We need the light-spreading front of a camera window. It lights sloping solder paste from the side, and the camera looks out through its middle. Datum: the window insert's face, on the viewing axis.

- Target: 17.2 mm in front.
- Seat: a pocket 25.7 mm across and 2.0 mm deep, with a ledge round a 24 mm bore. A notch in the ledge, 2.2 mm wide and 1.1 mm deep, marks the top.
- Behind: a circuit board 5.7 mm back, with a hole 13.6 mm wide and 9.8 mm high, corners 2.5 mm. Blue LEDs stand round the hole, inside the bore. Their light must not reach the optics through it.
- Clear view: 20 to 23 mm from the target, picture rays reach 3.65 mm above and below the axis and stay within 3.6 mm to each side. A second light, from a plate that glows over a width of 7 mm, spreads and leaves by the same way.
- Wiped with alcohol every shift; flux and paste mist; 10 to 40 °C.
- Load: hand wiping only.
- Quantity: 3,000 a year.

Sloping paste shows when light comes from the side, so the diffuser is a dish. The middle of its flank lies about 10 mm off the axis and 19.5 mm from the target, which gives atan(10 / 19.5) = 27°.

I mould it in frosted copolyester, which scatters the LEDs' light and bears wiping with alcohol. At 3,000 a year a mould suits this curved shape. The dish opens forward and the flank narrows backward from the rim, so there is no undercut.

The opening is 10.5 × 8 mm. Its half height of 4 mm clears the rays' 3.65 mm, and the extra width lets out more of the second light. The flat floor is 1.2 mm thick. Its back, 15.2 mm across, covers even the corners of the board's hole and lies 0.1 mm from the board, which leaves the LEDs little direct way to the optics. But the floor is frosted too: it shows in the board's hole, 1.55 mm wide at each side and 0.9 mm above and below, and if bare would glow toward the optics. So I have the floor's back and the opening's walls painted opaque black, with a two-part polyurethane paint for plastics that bears alcohol. The flank and the dish are masked, as the LEDs' light must pass there. The paint is at most 0.05 mm thick, which leaves at least 0.05 mm to the board and a half height of 3.95 mm for the rays' 3.65 mm. Some light from the dish will still slant in through the opening, but more than 45° off the axis and so outside the picture rays.

The 25.5 mm rim leaves 0.1 mm all round for cement. A lug 2 mm wide drops into the notch and sets the rectangle square. The face stands 0.4 mm proud.

CAD program (CadQuery, mm):

```python
"""Diffuser. z = 0 is its front face, 0.4 mm in front of the window insert's face; z points to the target, y is up."""

import cadquery as cq

DISC_D = 25.5
DISH_D = 24.3
DISH_FLOOR_D = 14
DISH_DEPTH = 4.8
DISH_R = 14
OPENING, OPENING_R, DISC_T = (10.5, 8), 1, 1.2
DISC_BACK_D, DISC_KEY = 15.2, (2, 1.9, 1)
DISC_RIM = 2.4
COLLAR_BORE = 24
GLUE = 0.1


def disc_key(play=0):
    """The lug behind the diffuser's rim that sets its opening square, down from z = 0."""
    depth = DISC_KEY[2] + play
    ring = (
        cq.Workplane("XY")
        .circle(DISC_D / 2 + play)
        .circle(DISC_D / 2 - DISC_KEY[1])
        .extrude(-depth)
    )
    bar = (
        cq.Workplane("XY")
        .rect(DISC_KEY[0] + 2 * play, DISC_D, centered=(True, False))
        .extrude(-depth)
    )
    return ring.intersect(bar)


floor, back = (DISH_FLOOR_D / 2, -DISH_DEPTH), (DISC_BACK_D / 2, -DISH_DEPTH - DISC_T)
lip, shoulder = (DISH_D / 2, 0), (COLLAR_BORE / 2 - GLUE, -DISC_RIM)

disc = (
    cq.Workplane("XZ")
    .moveTo(*lip)
    .lineTo(DISC_D / 2, 0)
    .lineTo(DISC_D / 2, -DISC_RIM)
    .lineTo(*shoulder)
    .radiusArc(back, DISH_R)
    .lineTo(0, back[1])
    .lineTo(0, floor[1])
    .lineTo(*floor)
    .radiusArc(lip, -DISH_R)
    .close()
    .revolve(360, (0, 0, 0), (0, 1, 0))
)
# The opening's walls and the floor's flat back are painted opaque black, at most 0.05 mm thick
opening = cq.Workplane("XY").rect(*OPENING).extrude(back[1]).edges("|Z").fillet(OPENING_R)

result = disc.cut(opening).union(disc_key().translate((0, 0, -DISC_RIM)))
```
